When a sliding rod moves 8 mm into the breaker's box, this piece must stop the closing shaft from turning.

Depths count inward from a 20 mm shoulder on the rod's hub, distances sideways from the rod's axis.
- Beyond the shoulder the hub is 11.95 mm thick. A spring 17 mm across presses your part against the shoulder.
- A fixed plate lies at depth 24 to 28. It has a window, 4.5 wide and 12.5 high, centred 148.8 mm from the axis and level with it.
- The closing shaft's 6 mm pin hangs down behind the plate, centred at depth 42, and ends level with the rod's axis. Its side facing the rod is 151.8 mm away, and it swings toward the rod.

With the rod out, the pin must swing freely. A forced handle presses it sideways with 250 N. 600 a year, in a dry box.

The pin is far to the side of the rod and behind a plate, so the piece is a flat arm with its end folded through the window. One 4 mm blank of S355, laser-cut, with a single bend, does it; it is welded to the hub while both are bare, and the two are then zinc-plated together.

The eye is 24 mm across, wide enough for the spring, with a 12.5 mm hole over the hub. The strip is 12 mm wide, so the tab runs in the window with 0.25 mm on each side, which also keeps the rod from turning.

The tab ends at depth 38.5, half a millimetre short of the pin. Pushed in by 8 mm it stands beside the pin's whole thickness, 1 mm away, and stops it almost at once. The pin then bends the tab 14 mm beyond the plate: 250 x 14 / 32 mm³ = 109 N/mm², a third of yield.

The part in build123d (millimetres):

```python
"""Interlock arm. Welded to the hub; its tab runs in a window of the front plate. The origin is on the rod's axis at the hub's shoulder, and z points out of the box, so that depths inward are negative z."""

from math import acos, atan2, cos, degrees, radians, sin, tan
from build123d import *

def polar(centre, radius, angle):
    return (centre[0] + radius * cos(radians(angle)), centre[1] + radius * sin(radians(angle)))


def heading(a, b):
    return degrees(atan2(b[1] - a[1], b[0] - a[0]))


def beside(origin, angle, along, across):
    return polar(polar(origin, along, angle), across, angle + 90)


ZERO = (0, 0)
SIDES = (-1, 1)
SHAFT = (-225, 225)
LOCK_X = 440
LOCK_ARM_Y = -60
LOCK_GAP = 0.5
LOCK = (LOCK_X, SHAFT[1])
EYE_R = 12
CAM = (205, 250)
HALF_D = 12
CLOSE_REACH, CLOSE_WAY = 75, 15
CLOSE = polar(CAM, CLOSE_REACH, CLOSE_WAY)
BLOCK_WAY = -80
BLOCK_PIN_D = 6
BLOCK_PIN_Y, BLOCK_REACH = (0, -18), (25, 45)  # of two pins on the closing shaft; this arm stops the second
LOCK_ARM_W = 12
LOCK_ARM_T = 4
LOCK_TAB = beside(CLOSE, BLOCK_WAY, BLOCK_REACH[1], BLOCK_PIN_D / 2)[0] + 1 + LOCK_ARM_T / 2, LOCK[1]


def outline(points):
    """A face through corners (u, v) or (u, v, radius)."""
    runs = []
    for before, corner, after in zip([points[-1], *points], points, [*points[1:], points[0]]):
        here = Vector(corner[:2])
        if len(corner) == 2:
            runs.append([here])
            continue
        a, b = ((Vector(p[:2]) - here).normalized() for p in (before, after))
        half, radius = acos(a.dot(b)) / 2, corner[2]
        runs.append([here + a * (radius / tan(half)), here + (a + b).normalized() * (radius / sin(half) - radius), here + b * (radius / tan(half))])
    edges = []
    for run, following in zip(runs, [*runs[1:], runs[0]]):
        if len(run) == 3:
            edges.append(Edge.make_three_point_arc(*run))
        if (following[0] - run[-1]).length > 1e-6:
            edges.append(Edge.make_line(run[-1], following[0]))
    face = Face(Wire(edges))
    return face if face.normal_at().Z > 0 else -face


def folded(path, thickness, radius=None):
    """The section of a sheet bent along a centre line; the inside radius is one thickness unless it is given."""
    radius = radius or thickness
    ways = [heading(a, b) for a, b in zip(path, path[1:])]
    skins = {side: [] for side in SIDES}
    for point, before, after in zip(path, [ways[0], *ways], [*ways, ways[-1]]):
        bend = (after - before + 180) % 360 - 180
        for side, skin in skins.items():
            corner = polar(point, side * thickness / 2 / cos(radians(bend / 2)), before + bend / 2 + 90)
            skin.append((*corner, radius if bend * side > 0 else radius + thickness) if abs(bend) > 1e-6 else corner)
    return outline(skins[-1] + skins[1][::-1])


def pierce(d, *places):
    """Round holes in the sketch that is being drawn."""
    with Locations(*(places or [ZERO])):
        Circle(d / 2, mode=Mode.SUBTRACT)


def blend(shape, radius):
    """Rounds the inside corners of the outline that is being drawn."""
    face = shape.sketch_local.face()
    metal = lambda corner: sum(face.is_inside(polar((corner.X, corner.Y), 0.1, a)) for a in range(2, 360, 10))
    fillet([corner for corner in face.outer_wire().vertices() if metal(corner) > 19], radius)


tab, mid, tip = LOCK_TAB[0] - LOCK_X, -LOCK_ARM_T / 2, LOCK_ARM_Y - BLOCK_PIN_Y[1] + BLOCK_PIN_D / 2 + LOCK_GAP
with BuildPart() as strip:
    extrude(Plane.XZ * folded([(2 * EYE_R, mid), (tab, mid), (tab, tip)], LOCK_ARM_T), 2 * EYE_R, both=True)
    with BuildSketch() as shape:
        Circle(EYE_R)
        Rectangle(LOCK_ARM_T - tab, LOCK_ARM_W, align=(Align.MAX, Align.CENTER))
        blend(shape, 6)
        pierce(HALF_D + 0.5)
    extrude(amount=tip, mode=Mode.INTERSECT)

result = strip.part
```
